In a small walking toy, a robot's rubber tyre turns this part by friction, and it works three legs by a crank. Distances run along its axis from the shoulder of the frame's stub, in mm.
- Stub: 4.4 diameter, split, with barbs that catch at 9.0 and end at 9.9, opening to 5.1.
- Tyre: runs at 7.6 on a smooth tread 33 across, pressed with 0.4 N.
- Crank: 5.5 off the axis. Two links and a leg turn on it, each 3.3 thick with 0.1 between, from 10.65 to 20.75. Eyes 4.6, recessed 5.6 x 1.0 on both faces.
- Room for the rim: from 2.7 to 10.6.
- Turns at 49 rpm, dry, with up to 5.3 mN m.
- Children push it on, and push the bars on to it, without tools.
- Needed: 60,000 a year.

The crank's load hangs outside the rim, so the hub matters most. I run it inward to within 0.1 mm of the shoulder, which gives about 8.5 mm of plain bore on the stub and keeps the drum from cocking. A recess 1.0 mm deep in the outer face takes the stub's barbs.

The rim is 6.5 mm wide and 1.1 mm thick at its edge, on a 1.2 mm web pierced by two rings of holes. The mould's core forms the whole tread, so no parting line crosses the tyre's path.

The crank pin is moulded on: 4.4 mm across, split 6.5 mm deep, with 0.25 mm barbs that snap through the last link. A 0.5 mm radius eases its root, and a low pad sets the first link clear of the web. At slip the pin carries 5.3 / 5.5, about 1 N, when the force is square to the crank. ABS suits the dry, slow pivots and springs enough for the barbs. The pin is cored from behind against sink.

The part in CadQuery (millimetres):

```python
"""Drum. The web's outer face lies at z = 0, which is 9.9 from the stub's shoulder; +z points away from the shoulder, and the crank pin lies on +x.
BAR_END and DRUM_X are counted from the toy's middle, 3.9 inside the shoulder."""

import math
import cadquery as cq

DRAFT = 0.8
THROW = 5.5
THICK, FLOAT, BAR_END = 3.3, 0.1, 17.9
LAYER = THICK + FLOAT
INNER_X = BAR_END - 0.5 * LAYER
BOSS_D = 7.4
EYE_D = 4.6
RECESS_D = 5.6
RECESS_DEEP = 1.0
PIN_D, PIN_BORE, PIN_SLOT, BARB, HEAD_LONG, HEAD_LAND = 4.4, 2.5, 1.2, 0.25, 0.9, 0.3
ROOT_R, SLOT_R, PIN_FLATS = 0.5, 0.45, 4.1  # the flats keep the slot's edges and their flash off the eye
DRUM_D, DRUM_W, DRUM_RIM, DRUM_WEB, DRUM_X, HUB_D = 33, 6.5, 1.1, 1.2, 13.8, 7.0
HUB_LONG = 9.8  # reaches in to the stub's shoulder, so that the overhung crank cannot cock the drum
PAD_HIGH = INNER_X - THICK / 2 - FLOAT - DRUM_X
DRUM_HOLES = ((13, 3.8, 16, 0), (8.5, 3.3, 12, 15))  # pitch radius, diameter, count, first angle


def split_pin(length, root):
    """A pin along +z from 0 with a barbed head, and a radius at its root. Each barb, sprung inward, has the eye's own radius."""
    pin = (
        cq.Workplane("XY")
        .circle(PIN_D / 2)
        .extrude(length - HEAD_LONG)
        .faces(">Z")
        .workplane()
        .slot2D(2 * BARB + EYE_D, EYE_D)
        .extrude(HEAD_LAND)
        .faces(">Z")
        .workplane()
        .slot2D(2 * BARB + EYE_D, EYE_D)
        .extrude(HEAD_LONG - HEAD_LAND, taper=33)
        .intersect(cq.Workplane("XY").box(RECESS_D, PIN_FLATS, 3 * length))
    )
    mid = root * (1 - math.sqrt(0.5))
    flare = (
        cq.Workplane("XZ")
        .lineTo(PIN_D / 2 + root, 0)
        .threePointArc((PIN_D / 2 + mid, mid), (PIN_D / 2, root))
        .lineTo(0, root)
        .close()
        .revolve(360, (0, 0, 0), (0, 1, 0))
    )
    return pin.union(flare)


def pin_hollow(length, slot_deep, bore_deep):
    """The bore and the slot that let a split pin's barbs spring in."""
    top = cq.Workplane("XY", origin=(0, 0, length))
    slot = (
        top.rect(PIN_SLOT, EYE_D + 0.4)
        .extrude(-slot_deep, taper=DRAFT)
        .faces("<Z")
        .edges("|Y")
        .fillet(SLOT_R)
    )
    bore = (
        cq.Workplane("XY", origin=(0, 0, length))
        .circle(PIN_BORE / 2)
        .extrude(-bore_deep, taper=DRAFT)
    )
    return slot.union(bore)


CRANK_PIN = 3 * LAYER + FLOAT / 2
CRANK_HOLLOW = (CRANK_PIN, 6.5, 7.2)

r, inner = DRUM_D / 2, DRUM_D / 2 - DRUM_RIM
drum = (
    cq.Workplane("XZ")
    .polyline([
        (EYE_D / 2, -RECESS_DEEP), (EYE_D / 2 + 0.08, 0.3 - HUB_LONG), (EYE_D / 2 + 0.38, -HUB_LONG), (HUB_D / 2, -HUB_LONG), (HUB_D / 2 + 0.12, -DRUM_WEB),
        (inner - 0.15, -DRUM_WEB), (inner - 0.05, -DRUM_W), (r - 0.07, -DRUM_W), (r + 0.03, 0), (0, 0), (0, -RECESS_DEEP)])
    .close()
    .revolve(360, (0, 0, 0), (0, 1, 0))
)

for pitch_r, d, count, first in DRUM_HOLES:
    angles = [math.radians(first + k * 360 / count) for k in range(count)]
    points = [(pitch_r * math.cos(a), pitch_r * math.sin(a)) for a in angles]
    points = [p for p in points if math.dist(p, (THROW, 0)) > (BOSS_D + d) / 2]
    drum = drum.cut(cq.Workplane("XY").pushPoints(points).circle(d / 2).extrude(-DRUM_WEB))

pad = cq.Workplane("XY").center(THROW, 0).circle(BOSS_D / 2 - 0.2).extrude(PAD_HIGH)
recess = cq.Workplane("XY", origin=(0, 0, -RECESS_DEEP)).circle(RECESS_D / 2).extrude(RECESS_DEEP + PAD_HIGH)
drum = drum.union(pad).cut(recess)

pin_at = (THROW, 0, PAD_HIGH)
drum = drum.union(split_pin(CRANK_PIN, ROOT_R).translate(pin_at))
drum = drum.cut(pin_hollow(*CRANK_HOLLOW).translate(pin_at))

# cored from behind against sink
core = (
    cq.Workplane("XY", origin=(THROW, 0, -DRUM_WEB))
    .circle(PIN_BORE / 2)
    .extrude(DRUM_WEB + 2.5, taper=DRAFT)
)

result = drum.cut(core)
```
